One circuit board is to be both radio receiver and flight controller for a 200 mm quadcopter, 100 a year. It rests on four posts with 6 mm shoulders and M3 studs, on a 45 mm square about its centre. Propeller tips sweep to 36.5 mm from that centre, and the arms run at 45° to the board's sides.

It takes 5 V and nine three-pin servo channels from the near edge, a six-pin serial header, a four-way socket for a plug-in pressure sensor at the right edge, all at 2.54 mm pitch, and an upright antenna jack with a 1.27 mm pin and four 1 mm square legs at ±2.54 mm. A 16 mm square radio module goes underneath. So does a surface-mounted two-way JST SH socket, 13 mm right of the centre and 18 mm towards the far edge: its lead brings the battery's voltage, which the regulated 5 V does not show. The owner sets two gains by screwdriver, and a sounder warns of a low battery.

A 50 mm square puts the corners 35.4 mm from the centre, just inside the propeller tips. The board is 1.6 mm FR4, etched and reflowed, then drilled and tapped M3 for the posts' studs. That saves nuts, but gives about three turns of thread with 1 mm of board outside them.

The servo header's first row is 2 mm from the near edge, so plugs enter from outside. The sensor socket sits at the right edge and the antenna jack at the far left, away from the plugs. Pin holes are 1 mm; the jack's are 1.5 and 1.7 mm.

Gyro and accelerometer are turned 45°, so that they measure along the arms. The processor is near the middle and the two regulators are at the left. The two trimmers lie on top at the right, open to a screwdriver. The sounder goes underneath, clear of the radio module.

The part in CadQuery (millimetres):

```python
"""Main board."""

import cadquery as cq

POST_PITCH = 45
BOARD_SIDE, BOARD_T = 50, 1.6
STUD_D = 3
PITCH = 2.54
PIN_HOLE = 1
SERVO_COLUMNS, SERVO_ROWS = 9, 3     # ground nearest the edge and lowest, then 5 V, then signal
SERVO_Y = -23
SERIAL_AT, SERIAL_WAYS = (6.7, 23), 6
SOCKET_AT = (22.8, 1.3)
SOCKET_WAYS = 4
JACK_AT = (-13, 20.5)
JACK_LEG_HOLE = 1.7
JACK_PIN_HOLE = 1.5
PROCESSOR_AT, PROCESSOR = (-5.2, -0.1), (7, 7, 1.2)                # TQFP-32
RESONATOR_AT, RESONATOR = (-12.5, -3.4), (1.6, 3, 1)
GYRO_AT, GYRO = (12, 10.3), (4, 4, 1)                              # QFN-24
ACCELEROMETER_AT, ACCELEROMETER = (11.8, 1.2), (3, 5, 1)           # LGA-14
SENSOR_TURN = 45                                                   # both lie along the arms
REGULATORS_AT, REGULATOR = [(-16.5, 2.6), (-16.5, -4)], (2.9, 1.6, 1.2)   # SOT-23-5
INPUT_CAP_AT, CAPACITOR = (-16.5, -0.7), (2, 1.25, 1.1)            # 0805
OUTPUT_CAPS_AT = [(-20, y) for _, y in REGULATORS_AT]              # underneath
TRIMMERS_AT, TRIMMER = [(17.8, -8.2), (17.8, -15.1)], (4.5, 4.5, 1.7)
TRIMMER_ROTOR_D, TRIMMER_ROTOR_H = 2.25, 1
SOUNDER_AT, SOUNDER = (-10.5, -11), (9, 9, 1.9)                    # underneath
DRIVER_AT, DRIVER = (-2.5, -13.5), (1.3, 2.9, 1.2)                 # the sounder's transistor, SOT-23
ON_FLOOR = (True, True, False)


def row(ways):
    """The places of a header's pins about its middle."""
    return [(k - (ways - 1) / 2) * PITCH for k in range(ways)]


POSTS = [(x * POST_PITCH / 2, y * POST_PITCH / 2) for x, y in ((-1, 1), (1, 1), (1, -1), (-1, -1))]
SERVO_PINS = [(x, SERVO_Y + k * PITCH) for k in range(SERVO_ROWS) for x in row(SERVO_COLUMNS)]
SERIAL_PINS = [(SERIAL_AT[0] + x, SERIAL_AT[1]) for x in row(SERIAL_WAYS)]
SOCKET_PINS = [(SOCKET_AT[0], SOCKET_AT[1] + y) for y in row(SOCKET_WAYS)]
JACK_LEGS = [(JACK_AT[0] + x * PITCH, JACK_AT[1] + y * PITCH) for x in (-1, 1) for y in (-1, 1)]

board = (
    cq.Workplane("XY")
    .box(BOARD_SIDE, BOARD_SIDE, BOARD_T, centered=ON_FLOOR)
    .faces(">Z").workplane()
    .pushPoints(POSTS).hole(STUD_D)
    .pushPoints(SERVO_PINS + SERIAL_PINS + SOCKET_PINS).hole(PIN_HOLE)
    .pushPoints([JACK_AT]).hole(JACK_PIN_HOLE)
    .pushPoints(JACK_LEGS).hole(JACK_LEG_HOLE)
)

for places, package, turn in (([PROCESSOR_AT], PROCESSOR, 0), ([RESONATOR_AT], RESONATOR, 0), ([GYRO_AT], GYRO, SENSOR_TURN),
                              ([ACCELEROMETER_AT], ACCELEROMETER, SENSOR_TURN), (REGULATORS_AT, REGULATOR, 0),
                              ([INPUT_CAP_AT], CAPACITOR, 0), (TRIMMERS_AT, TRIMMER, 0)):
    body = cq.Workplane("XY").box(*package, centered=ON_FLOOR).rotate((0, 0, 0), (0, 0, 1), turn)
    for x, y in places:
        board = board.union(body.translate((x, y, BOARD_T)))

rotors = (
    cq.Workplane("XY", origin=(0, 0, BOARD_T))
    .pushPoints(TRIMMERS_AT)
    .circle(TRIMMER_ROTOR_D / 2)
    .extrude(TRIMMER[2] + TRIMMER_ROTOR_H)
)
board = board.union(rotors)

output_caps = (
    cq.Workplane("XY")
    .pushPoints(OUTPUT_CAPS_AT)
    .rect(CAPACITOR[1], CAPACITOR[0])
    .extrude(-CAPACITOR[2])
)
board = board.union(output_caps)

for place, (width, length, height) in ((SOUNDER_AT, SOUNDER), (DRIVER_AT, DRIVER)):
    board = board.union(cq.Workplane("XY").center(*place).rect(width, length).extrude(-height))

result = board
```
